Between a bought camera module and the two-part case of a toy quadcopter's camera sits this piece, which must keep the picture level and the line of sight 10 degrees below the case's seam. The module has a lens barrel 6 mm across and 3.2 mm long in front of a body 6.5 mm square and 4.5 mm deep. The case offers a 12.3 mm bore along the line of sight, with small ridges that can be crushed, and on the seam two cradles of 1.9 mm bore, one on each side, between 6.15 and 7.35 mm from the middle, whose axis crosses 0.85 mm below the line of sight, 5.7 mm behind the bore's mouth; the load is only the module's 0.4 g, and 100,000 are needed a year.

Two things must be right: which way the lens points and whether the horizon is level.

The piece is a tube, 12 mm across and tapering by 0.2 mm toward the front, which the bore's ridges grip. Two 2 mm ears, set 0.85 mm below the axis, lie in the 1.9 mm cradles. They are pinched when the case closes and stop the tube from rolling or sliding. Being round, they would let it nod; the bore's ridges, ahead of them, stop that.

Inside, four ribs flank the module's square body with at most 0.05 mm on each side. They touch it up to 2.65 mm above and below the middle, so it can tilt by about 1 degree at most before the glue sets. The lens passes a 6.2 mm hole and ends 0.4 mm behind the front face, out of the way of scratches.

It is injection moulded in ABS, like a small cap, with a 1 mm wall, and parted through the ears.

The part in build123d (millimetres):

```python
"""Lens bezel. z runs forward along the line of sight and y up; the origin is where that line crosses the case's seam."""

import math
from build123d import *

WALL = 0.9  # of the ribs and of the ring round the lens
DRAFT = 0.8
PLAY = 0.1
SLIP = 0.2
LENS_TILT = 10
BEZEL_D = 12
BEZEL_AHEAD = 4.4
BEZEL_BEHIND = 6.2
LENS_D = 6
EAR_D = 2
EAR_REACH = 8.8
EAR_BACK = 4.8
SENSOR = (6.5, 4.5)
SENSOR_RIB_Y = 2.2
CORNERS = [(1, -1), (1, 1), (-1, 1), (-1, -1)]  # signs of x and y for the four ribs


def post(x, y, d, tip, root, draft=DRAFT):
    """A boss, peg or cored hole: d across at its tip, and wider toward its root."""
    wide = d / 2 + abs(root - tip) * math.tan(math.radians(draft))
    plane = Plane((x, y, tip), z_dir=(0, 0, root - tip))
    return Solid.make_cone(d / 2, wide, abs(root - tip), plane) if draft else Solid.make_cylinder(d / 2, abs(root - tip), plane)


def drafted(face, root, tip, draft=DRAFT):
    """The face at height root, drawn to height tip and narrowing on the way."""
    solid = Solid.extrude_taper(face, (0, 0, abs(tip - root)), draft) if draft else Solid.extrude(face, (0, 0, abs(tip - root)))
    return Pos(0, 0, root) * (solid if tip > root else solid.mirror(Plane.XY))


def rib(x0, x1, y0, y1, tip, root, draft=DRAFT):
    """A rib or pocket of that plan at its tip, and wider toward its root."""
    more = 2 * abs(root - tip) * math.tan(math.radians(draft))
    return drafted(Pos((x0 + x1) / 2, (y0 + y1) / 2) * Face.make_rect(abs(x1 - x0) + more, abs(y1 - y0) + more), root, tip, draft)


def rod(start, way, d, length):
    return Solid.make_cylinder(d / 2, length, Plane(start, z_dir=way))


def turned(profile):
    """The solid of revolution about z inside a profile of (radius, z)."""
    outline = [(0, 0, profile[0][1]), *((r, 0, z) for r, z in profile), (0, 0, profile[-1][1])]
    return Solid.revolve(Face(Wire.make_polygon(outline)), 360, Axis.Z)


EAR_DROP = EAR_BACK * math.tan(math.radians(LENS_TILT))  # puts the ears on the seam
BEZEL_TAPER = 0.1  # from the ears to the front

r, lens = BEZEL_D / 2, LENS_D / 2
with BuildPart() as bezel:
    add(turned([(r - 0.02, -BEZEL_BEHIND), (r, -EAR_BACK), (r - BEZEL_TAPER, BEZEL_AHEAD)]))
    fillet(bezel.faces().sort_by(Axis.Z)[-1].edges(), 1)
    add(rod((-EAR_REACH + 1, -EAR_DROP, -EAR_BACK), (1, 0, 0), EAR_D, 2 * EAR_REACH - 2))
    add(turned([(r - 1, -BEZEL_BEHIND), (r - 1.1, BEZEL_AHEAD - 1.2)]), mode=Mode.SUBTRACT)
    add(post(0, 0, LENS_D + SLIP + 2 * WALL, BEZEL_AHEAD - 3.6, BEZEL_AHEAD - 1))
    # Four ribs flank the module's square body and keep the horizon level
    flank = (SENSOR[0] + PLAY) / 2
    add([rib(sx * flank, sx * (r - 1), sy * SENSOR_RIB_Y - WALL / 2, sy * SENSOR_RIB_Y + WALL / 2, BEZEL_AHEAD - 6, BEZEL_AHEAD - 1, 0.55) for sx, sy in CORNERS])
    add(turned([(lens + 0.25, BEZEL_AHEAD - 3.6), (lens + SLIP / 2, BEZEL_AHEAD - 3.3), (lens + SLIP / 2, BEZEL_AHEAD)]), mode=Mode.SUBTRACT)

result = bezel.part
```
